- This upright carries the front end of one arch of a mower's tube guard. Heights are above the ground, lengths ahead of the guard's middle.
- Arch: 30 mm square tube with a 2 mm wall. The joint runs from 420 mm ahead and 460 mm high, inside, to 450 mm ahead and 484 mm high, outside.
- Chassis bracket: a flat leg in the plane 420 mm ahead, from 208 to 312 mm high, against the post's rear face.
- Nothing may hang lower than 200 mm, where it would catch on the bank.
- Worst load: the mower lies on its guard. The arch then passes on 373 N and up to 84 N·m.
- Outdoors, powder-coated; water must not stay inside.
- Two per mower, 800 mowers a year.

The post continues the arch, so it uses the same 30 × 30 × 2 mm tube in S235. The two then meet edge to edge and weld without a cap.

The top is mitred: it rises 24 mm across the 30 mm width, about 39 degrees, which splits the corner evenly between post and arch. The post is 277 mm long on its outer face and 253 mm on the inner one.

The foot is a square saw cut at 207 mm. It gives the bracket its full 104 mm of seam, ends 1 mm below it, and stays open so that water and pretreatment run out.

The tube's section modulus is about 1,900 mm³, so 84 N·m gives 44 MPa. The 373 N add only 2 MPa.

CAD program (OpenSCAD, mm):

```openscad
/*
Front post.

The origin is the middle of the foot, 207 above the ground and 435 ahead of the guard's middle; x points ahead, z up.
*/

$fn = 96;

TUBE = 30;
TUBE_WALL = 2;
TUBE_R = 3;
GUARD_X = 450;
CROWN_Z = 535;
ARCH_R = 2000;
FRONT_POST_Z = 207;
ARCH_CENTRE = CROWN_Z - ARCH_R;
MITRE_OUT = ARCH_CENTRE + sqrt(pow(ARCH_R, 2) - pow(GUARD_X, 2));
MITRE_IN = ARCH_CENTRE + sqrt(pow(ARCH_R - TUBE, 2) - pow(GUARD_X - TUBE, 2));

module rounded_square(size, r) {
    offset(r = r) square(size - 2 * r, center = true);
}

module square_tube(wall = TUBE_WALL) {
    difference() {
        rounded_square(TUBE, TUBE_R);
        rounded_square(TUBE - 2 * wall, TUBE_R - wall);
    }
}

// A block resting on the plane through the points a and b (x, z) of the side view, here the mitre's.
module flange(a, b) {
    translate([a[0], 0, a[1]])
        rotate([0, -atan2(b[1] - a[1], b[0] - a[0]), 0])
            translate([-TUBE, -TUBE, 0])
                cube([3 * TUBE, 2 * TUBE, TUBE]);
}

foot = FRONT_POST_Z;

difference() {
    linear_extrude(height = MITRE_OUT - foot + 1) square_tube();
    flange([-TUBE / 2, MITRE_IN - foot], [TUBE / 2, MITRE_OUT - foot]);
}
```
